- Covers one end of a ball-slide carriage, so that its loose rods, clamping strip and ball cage can't creep out.
- Datum: rail centreline at the rail's foot; y across, z up.
- Carriage end face: 50.8 mm wide, from z = 0.3 to 13. The rods and strip end between 13.7 and 17.2 mm from the centreline, from z = 1.3 to 6.7. The cage lies between 12.2 and 13.4 mm. Outside 17.2 mm the face is solid and may be tapped, clear of the M2.5 screws that press on the strip: on one side they cross 3.2 mm behind the face, at z = 4.
- Blocks on the rail, 25.4 mm wide and 8 mm high, pass through this part as the carriage travels.
- At the end of travel a taller block, also 25.4 mm wide and up to z = 11.8, stands 0.55 mm from the carriage's end face.
- No drive force acts on it.
- Wiped with isopropanol.
- The same part should fit both ends: 600 a year.

Only 0.55 mm is free in front of the carriage at the end of travel, so this is a flat plate of 0.5 mm sheet.

It follows the carriage's end face, 50.8 mm wide and 12.7 mm high. An opening 26 mm wide, up to z = 8.3, lets the rail blocks through with 0.3 mm at the top and each side. Its edges lie 13 mm from the centreline, so the plate covers the rods and the strip fully and still catches 0.4 mm of the cage.

Two 3.4 mm holes for M3 button screws sit 22.5 mm either side of centre. There, at z = 7.6, the carriage is solid and the M3 threads pass 0.85 mm above the strip's screws, and the heads stay outside the tall block's width. The plate is symmetrical, so one part fits both ends.

DC01 is enough, as the plate carries almost no load. Laser cutting needs no tool for 600 a year, and blackening slows rust in room air as long as it holds oil. Isopropanol takes the oil off, so the plate needs a thin wipe of oil after each cleaning.

The part in build123d (millimetres):

```python
"""Saddle plate, drawn flat from the brief's datum: x here is the brief's y, y is its z, and z is the thickness."""

from collections import namedtuple
from build123d import *

CLEAR = {2: 2.4, 2.5: 2.9, 3: 3.4, 3.5: 3.7, 5: 5.5}
Slide = namedtuple("Slide", "pedestal width trough carriage span gap race balls travel stroke offset ahead screw gib_screws")
X = Slide(pedestal=44.4, width=24, trough=16, carriage=44.4, span=50.8, gap=0.3, race=4, balls=9,
          travel=12.7, stroke=13, offset=-4.4, ahead=2.35, screw=(22.5, 7.6), gib_screws=(-19, 0, 19))
PEDESTAL_H = 8
PLATE_T, PLATE_PLAY = 0.5, 0.3
SADDLE_H = 13
BRACKET_W = 25.4
STANDING = (Align.CENTER, Align.MIN)
SIDES = (-1, 1)
s = X
width = X.span
height = SADDLE_H
passes = BRACKET_W
corner = 0

with BuildPart() as plate:
    with BuildSketch() as outline:
        with Locations((0, s.gap)):
            Rectangle(width, height - s.gap, align=STANDING)
        if corner:
            chamfer(outline.vertices().group_by(Axis.Y)[-1], corner)
        Rectangle(passes + 2 * PLATE_PLAY, PEDESTAL_H + PLATE_PLAY, align=STANDING, mode=Mode.SUBTRACT)
        with Locations([(side * s.screw[0], s.screw[1]) for side in SIDES]):
            Circle(CLEAR[3] / 2, mode=Mode.SUBTRACT)
    extrude(amount=PLATE_T)

result = plate.part
```
